This plate closes the underside of a 94 kg spraying drone's frame and ties its four arm beams together. Positions in mm from the frame's centre, x forward, y left; ± means every combination.

Beams, 58 wide, run at 40° to x from (±19.5, ±118) to (±151, ±228). Through bolts: M6 (±86.1, ±173.6), (±59.3, ±151.1), (±32.5, ±128.6); M8 (±106, ±190.3).
M4 into neighbours: bulkheads (±110.5, 0/±45/±135), computer (131/175, ±44), radar (278, ±66), keel (-47/10/60/215/282, 0).
M4, reached only from above: cowl (140, ±91), (220, ±77); latch keepers (-27/-13, ±190.3).
M3 standoffs: (33/79, ±57), (37/75, -13). M5 posts: (-66/-28, ±84).
Grommets for 15 mm holes: (-80, ±152.9), (-45.9, ±139.9), (14, -38/-18/24); for 26 mm: (222, -24).

Each beam pulls with up to 5.2 kN in the plate's plane. Pesticide and nightly hosing. 3,000 a year.

The plate works in its own plane, so a flat sheet does the job. I take 4 mm 5052-H32, which stands up to wet chemicals, and anodise it. Over a beam's width, the 15 mm grommet holes at the rear leave the least metal: (58 - 15) x 4 = 172 mm² carries 5.2 kN at 30 MPa, far below the sheet's yield of about 190 MPa.

With this many holes in one face, laser cutting needs no tool and places them all in one setting. Only the cowl's and keepers' holes are tapped, M4, because nobody can hold a nut there; 4 mm gives them over five turns of thread. The rest are clearance holes.

The outline covers all four beams, runs forward as a nose under computer, cowl and radar, and keeps a ledge at each side for the latch keepers. Its corners are rounded to 3 mm, for hands and for the coating.

The part in CadQuery (millimetres):

```python
"""Floor plate."""

import math
import cadquery as cq

SIDES = (1, -1)
MOTOR_XY = 630
ARM_Z = 520
ARM_HEADING = 40
ARM_CORNERS = ((1, 1), (1, -1), (-1, 1), (-1, -1))
BEAM = 58
BEAM_X = (-625, -797)
STUD_X = -684
HANDLE_X = -745
BEAM_BOLT_X = (-710, -780)
HOSE_ENTRY, SPRAY_ENTRY, LEAD_PORT = (-728, 12), (-762.5, 0), 15  # into the rear beams from below; each port passes a lug or plug
PLATE = 4
BULKHEAD_X = 120
BULKHEAD_SCREW_X, BULKHEAD_SCREW_Y = 110.5, (-135, -45, 0, 45, 135)
NOSE_TIP, NOSE_END, NOSE_HALF = 292, 246, (88, 66)
NOSE_SCREWS = [(x, y * j) for x, y in ((140, 91), (220, 77)) for j in SIDES]
NOSE_LEAD_AT, NOSE_LEAD_D = (222, -24), 26
KEEL_SCREW_X = (-47, 10, 60, 215, 282)
BUS_X = (-66, -28)
POST_Y = 84
HUB_BOARD_X = 56
HUB_BOARD_HOLES = [(x * i, y) for i in SIDES for x, y in ((23, 57), (19, -13), (23, -57))]
COMPUTER_X = 153
COMPUTER_SCREWS = [(22 * i, 44 * j) for i in SIDES for j in SIDES]
RADAR_FOOT = (278, 66)
RAIL_Y = MOTOR_XY + STUD_X * math.sin(math.radians(ARM_HEADING))
LATCH_X = -20
LATCH_Y = 216
KEEPER_SCREW = 7


ARMS = [
    cq.Location((i * MOTOR_XY, j * MOTOR_XY, ARM_Z), (0, 0, 1), j * (ARM_HEADING if i > 0 else 180 - ARM_HEADING))
    for i, j in ARM_CORNERS
]


def in_plan(arm, x, y=0):
    point = (arm * cq.Location((x, y, 0))).toTuple()[0]
    return point[0], point[1]


def plate_outline():
    """The floor covers the four beams; it also has the nose, and a ledge for each latch."""
    ledge = LATCH_Y - 16
    corner = in_plan(ARMS[0], BEAM_X[0] - 1, BEAM / 2)
    slope = math.tan(math.radians(ARM_HEADING))
    inner = in_plan(ARMS[0], BEAM_X[0] - 1, -BEAM / 2)
    quarter = [
        (corner[0] - (corner[1] - ledge) / slope, ledge),
        corner,
        inner,
        (BULKHEAD_X, inner[1] - (inner[0] - BULKHEAD_X) * slope),
    ]
    nose = [(BULKHEAD_X, NOSE_HALF[0] + 14), (NOSE_END, NOSE_HALF[1] + 14), (NOSE_TIP, NOSE_HALF[1] + 14)]
    left = [*((-x, y) for x, y in quarter[::-1]), *quarter, *nose]
    return [*((x, -y) for x, y in left), *left[::-1]]


PLATE_HOLES = [
    (6.6, [in_plan(arm, x) for arm in ARMS for x in (*BEAM_BOLT_X, HANDLE_X)]),
    (9, [in_plan(arm, STUD_X) for arm in ARMS]),
    (4.5, [(i * BULKHEAD_SCREW_X, y) for i in SIDES for y in BULKHEAD_SCREW_Y])]
KEEL_SCREWS = [(x, 0) for x in KEEL_SCREW_X]
UNIT_SCREWS = [*((COMPUTER_X + x, y) for x, y in COMPUTER_SCREWS), *((RADAR_FOOT[0], j * RADAR_FOOT[1]) for j in SIDES)]
STANDOFFS = [(HUB_BOARD_X + x, y) for x, y in HUB_BOARD_HOLES]
POSTS = [(x, j * POST_Y) for x in BUS_X for j in SIDES]
KEEPER_SCREWS = [(LATCH_X + s * KEEPER_SCREW, j * RAIL_Y) for j in SIDES for s in SIDES]
HOSE_PORTS = [in_plan(arm, HOSE_ENTRY[0], j * HOSE_ENTRY[1]) for arm, j in zip(ARMS[2:], SIDES)]
SPRAY_PORTS = [(14, -38), (14, -18), (14, 24)]  # plus, minus, bus
FLOOR_PORTS = [*SPRAY_PORTS, *(in_plan(arm, *SPRAY_ENTRY) for arm in ARMS[2:])]


def floor_plate_blank():
    holes = [*PLATE_HOLES, (4.5, KEEL_SCREWS + UNIT_SCREWS), (3.4, STANDOFFS), (5.5, POSTS), (LEAD_PORT, HOSE_PORTS + FLOOR_PORTS), (NOSE_LEAD_D, [NOSE_LEAD_AT])]
    plate = cq.Workplane("XY").polyline(plate_outline()).close().extrude(PLATE).edges("|Z").fillet(3)
    for d, points in holes:
        plate = plate.pushPoints(points).circle(d / 2).cutBlind(PLATE)
    return plate


blank = floor_plate_blank()
result = blank.pushPoints(NOSE_SCREWS + KEEPER_SCREWS).circle(4 / 2).cutBlind(PLATE)
```
